A 5 mm steel ball takes the thrust between the fixed top and the turning rotor of a prosthetic ankle's actuator, and it needs a seat on each side, 500 a year in all. From the ball's centre, each seat may reach back 3 mm to the floor of a round pocket 7.05 in diameter, with a 0.5 radius in its corner; one pocket is in stainless steel and the other in bronze. The wearer's heel pushes with 1.5 kN while the rotor stands still, and it turns only with the foot off the ground, on grease that has to last between services.

A small ball under 1.5 kN would dent bronze or ordinary stainless, so the seat is bearing steel, turned, hardened to 60 HRC and ground.

A 90° cone centres the ball and touches it on a circle of radius 2.5 cos 45° = 1.77 mm. The load square to the cone is 1,500 x √2 = 2.1 kN on 11.1 mm, or 190 N/mm. That gives about 1.7 GPa, where hardened bearing steel at rest stands about 4.

A 3 mm hole through the seat holds grease right beside the contact, and its edge stays 0.38 from the contact circle. The seat is 7 across and 2 high, so the two faces stay 2 mm apart. A 0.5 chamfer clears the pocket's corner, and the flat back lands on the floor. There it presses the bronze with 1,500/21 = 71 MPa.

The part in CadQuery (millimetres):

```python
"""Ball seat. The thrust ball bears on this cone, hardened to 60 HRC, ground and greased; drawn from the ball's centre."""

import math
import cadquery as cq

THRUST_BALL = 5
BALL_SEAT, SEAT_BORE, SEAT_FACE = (7, 2), 3, 1  # a hardened seat on each side of the ball: diameter and height; the hole that holds its grease; its face from the ball's centre
SEAT_BACK, SEAT_APEX = SEAT_FACE + BALL_SEAT[1], THRUST_BALL / math.sqrt(2)  # from the ball's centre: the floor that the seat bears on, and the point of its 90 degree cone
SEAT_EDGE = 0.5

r, bore = BALL_SEAT[0] / 2, SEAT_BORE / 2
seat = (
    cq.Workplane("XZ")
    .polyline([
        (SEAT_APEX - SEAT_FACE, SEAT_FACE),
        (r, SEAT_FACE),
        (r, SEAT_BACK - SEAT_EDGE),
        (r - SEAT_EDGE, SEAT_BACK),
        (bore, SEAT_BACK),
        (bore, SEAT_APEX - bore),
    ])
    .close()
    .revolve(360, (0, 0, 0), (0, 1, 0))
)

result = seat
```
